Near the tip of a robot's boom, a toothed belt turns round an idler wheel. This part carries the idler between the boom's two tubes. Datum: the idler's axis along the boom, and the boom's centre line across it; x points to the column.

- Tubes: flat steel tops, level, inner faces at y = ±128.5 mm, each 60 mm wide.
- Idler bracket: two M8 screws at x = ±28, y = 5.5. The belt pulls 2.7 kN at rest and 3.9 kN at the peak, 108 mm above this part's top face.
- A stop block, x = 79 to 109 at y = 0, and a tensioning block, x = 65 to 85 at y = 72.5, are welded on top. The stop block's buffer catches the trolley that the belt drives, on its way out: up to 110 J over 18 mm, 47.5 mm above this part's top face.
- A cable chain's loop comes out to x = 106 at this height, between y = −120 and −80.
- 60 a year.

The belt pulls well above the tubes, so this plate is mainly twisted between them. I use 15 mm S235, 210 mm along the boom, laser-cut and welded to both tubes. The belt's peak twist, about the plate's mid-thickness, is 3.9 kN × 115.5 mm = 450 N m. If one side had to take all of it at the narrowest width, 175 mm, the stress would be about 36 MPa.

The trolley's blow on the stop block twists the plate the other way, against the belt. The worst case is a blow with the belt off or broken. If the buffer's force rises evenly, it ends at 2 × 110 J / 18 mm = 12.2 kN, and the twist is 12.2 kN × 55 mm = 672 N m. On one side alone that is about 54 MPa; S235 yields in shear at about 136 MPa.

It is 340 mm wide, so it lies 41 mm onto each tube and leaves a ledge for the weld.

The column end lies at x = 115, to carry the stop block. There the cable chain's loop would run into it by 9 mm, so I cut a notch 54 mm wide and 35 mm deep, with 6 mm corner radii. The loop then keeps about 26 mm ahead of it and at least 5 mm each side.

The two M8 holes are tapped through the full 15 mm after welding.

CAD program (CadQuery, mm):

```python
"""Nose bridge. The notch clears the cable chain's loop at full reach.
The origin is the middle of the plate's underside, 10 mm from the idler's axis toward the column: x here is the brief's x less 10."""

import cadquery as cq


def grid(xs, ys):
    return [(x, y) for x in xs for y in ys]


def pair(half, middle=0.0):
    return (middle - half, middle + half)


COVER_T = 1.5
COVER_W = 380
BOOM_W = COVER_W - 2 * COVER_T
TUBE_W = 60
TUBE_Y = (BOOM_W - TUBE_W) / 2
SHELF_W = 54
BRIDGE_L, BRIDGE_W, BRIDGE_T, BRIDGE_X = 210, 340, 15, -2050
PULLEY_X, BELT_Y, BELT_SPAN, SLEEVE_HALF = -385, 97, 1675, 19.5
IDLER_SLOTS = grid(pair(28), (-72,))


def span(x0, x1, y0, y1, height, radius):
    """A block between these edges, its upright corners rounded."""
    return (
        cq.Workplane("XY")
        .center((x0 + x1) / 2, (y0 + y1) / 2)
        .rect(abs(x1 - x0), abs(y1 - y0))
        .extrude(height)
        .edges("|Z")
        .fillet(radius)
    )


SHELF_Y = TUBE_W / 2 - TUBE_Y
IDLER_X, IDLER_Y = PULLEY_X - BELT_SPAN, BELT_Y - SLEEVE_HALF
BRIDGE_TAPS = [(IDLER_X + x - BRIDGE_X, IDLER_Y + y) for x, y in IDLER_SLOTS]

bridge = (
    cq.Workplane("XY")
    .rect(BRIDGE_L, BRIDGE_W)
    .extrude(BRIDGE_T)
    .cut(span(BRIDGE_L / 2 - 35, BRIDGE_L, SHELF_Y, SHELF_Y + SHELF_W, BRIDGE_T, 6))
    .faces(">Z")
    .workplane(origin=(0, 0, BRIDGE_T))
    .pushPoints(BRIDGE_TAPS)
    .hole(8)
)

result = bridge
```
